A robot's elbow needs a sacrificial buffer at each end of its travel. In a crash it must absorb 86 J of motion while the arm's weight goes on pushing with 140 N m. It acts 64 mm from the joint axis, where the arm arrives at up to 0.25 m/s.

The buffer stands in a blind hole, 5 mm deep, in a steel block 15.9 mm thick. The hole will be bored to suit. A flat steel face meets it squarely, 32 mm from the block. Sideways the track leaves 17.8 mm. The buffer's axis lies 7.8 mm from the track's inner wall and 7.9 mm from its floor. The track is curved, so at the buffer's free end its outer wall is only 7 mm from that axis. When they meet, the flat face reaches 4.8 mm outward from the axis, where its rounded corner begins.

The force may never pass 15 kN, or the pins behind the flat face are at risk. It should stay as even as possible over the stroke, and no more than two thirds of the free length may be used up. After a crash the buffer is thrown away, so it must be cheap. It lives in a dry, closed pocket. Plan 2,000 a year, plus spares.

A thin steel tube, pushed on its end, folds into rings at a nearly even force and costs only a saw cut. Rubber in this space would push back harder and harder, then throw the arm back.

The length follows from the neighbours: 32 mm free and 5 mm in the block, so 37 mm. The tube is 12.7 mm across with a 1 mm wall, and so fits the block with 1.5 mm of steel on either side. The first fold takes about 37 mm² × 350 MPa = 13 kN, under the 15 kN allowed. But annealed mild steel tube may have a strength of up to 480 MPa, and would then take 18 kN, which is too much. So samples of each batch must be crushed at 0.25 m/s, and a batch that passes 15 kN must not be fitted.

After the first fold a handbook formula gives about 9 kN, still to be tested. The test needs a copy of the track: the folds swell the tube by about 2 mm all round, and it has only 1.4 mm to the inner wall, 1.6 mm to the floor and, at its free end, 0.6 mm to the curved outer wall, so they will rub. The weight uses up 140/0.064 = 2.2 kN of the 9 kN, so the stroke is 86 J/6.8 kN = 13 mm of the permitted 21.

With the flat face as it is, the tube's outer side overhangs it by 1.6 mm when they meet. That is more than its whole wall, which may slip past the edge instead of folding. So the designer of the steel piece with the flat face is asked to make it reach 1 mm farther out, with a sharp corner there instead of the rounded one. The flat then ends 6.5 mm from the buffer's axis, just past the tube's 6.35 mm; 0.5 mm is then left to the track's outer wall. Until that piece is changed, no buffer may be made.

The tube is mild steel, bought annealed so that it folds without splitting, and zinc-plated.

The part in OpenSCAD (millimetres):

```openscad
// J3 stop buffer.

$fn = 96;

// diameter, wall, length
d = 12.7;
wall = 1;
length = 37;

eps = 0.01;

difference() {
    cylinder(d = d, h = length);
    translate([0, 0, -eps])
        cylinder(r = d / 2 - wall, h = length + 2 * eps);
}
```
